Two large openings leave only a 64 mm strip across the 2 mm aluminium deck of a tracked carrier. This part stiffens that strip from below, and its lower edge is what the rear cover's three hooks catch.

Take the front edge of the rear opening as datum. The strip runs forward from it, and the side walls are 426 mm apart inside. The hooks come down through the rear opening at the centre and 130 mm either side of it, and reach forward under your part. They need a straight edge there, level with the datum. The motor plates' tops lie 30 mm below the deck's underside and must stay clear.

Someone may lean on the strip with 300 N. Damp air, some spray. 100 a year.

The hooks want an edge right at the opening, so I use an angle whose upright leg stands flush with it. The flat leg runs 20 mm forward under the strip, for spot welds. The upright leg is 24 mm deep, which leaves 6 mm above the motor plates.

A 300 N hand at mid-span gives 300 × 0.426 / 4 = 32 N m. The angle alone has a section modulus of about 290 mm³, so it sees 111 MPa even if the deck only keeps it from twisting. 5052-H32 yields near 190 MPa.

It is cut from 2 mm sheet by laser, folded once at a 2 mm inside radius, and made 426 mm long to meet both walls, where it is welded. The same alloy as the deck lets it be welded in and coated with it.

CAD program (FreeCAD, mm):

```python
"""Deck beam."""

import math

import FreeCAD as App
import Part
from FreeCAD import Vector

ALU, ALU_BEND = 2, 2
HULL_HALF = 215
BEAM_W = 20
BEAM_H = 24
WALL_X = HULL_HALF - ALU

# Section of the sheet, bent at ALU_BEND inside
outer = ALU_BEND + ALU
diagonal = math.sqrt(0.5)


def point(y, z):
    """A point of the section, at the beam's low x end."""
    return Vector(-WALL_X, y, z)


def bend(radius):
    """Quarter arc about the bend's centre, from the top flange to the web."""
    return Part.Arc(
        point(-outer, -outer + radius),
        point(-outer + radius * diagonal, -outer + radius * diagonal),
        point(-outer + radius, -outer),
    )


section = Part.Wire([
    Part.LineSegment(point(-BEAM_W, 0), point(-outer, 0)).toShape(),
    bend(outer).toShape(),
    Part.LineSegment(point(0, -outer), point(0, -BEAM_H)).toShape(),
    Part.LineSegment(point(0, -BEAM_H), point(-ALU, -BEAM_H)).toShape(),
    Part.LineSegment(point(-ALU, -BEAM_H), point(-ALU, -outer)).toShape(),
    bend(ALU_BEND).toShape(),
    Part.LineSegment(point(-outer, -ALU), point(-BEAM_W, -ALU)).toShape(),
    Part.LineSegment(point(-BEAM_W, -ALU), point(-BEAM_W, 0)).toShape(),
])

beam = Part.Face(section).extrude(Vector(2 * WALL_X, 0, 0))

result = beam
Part.show(result)
```
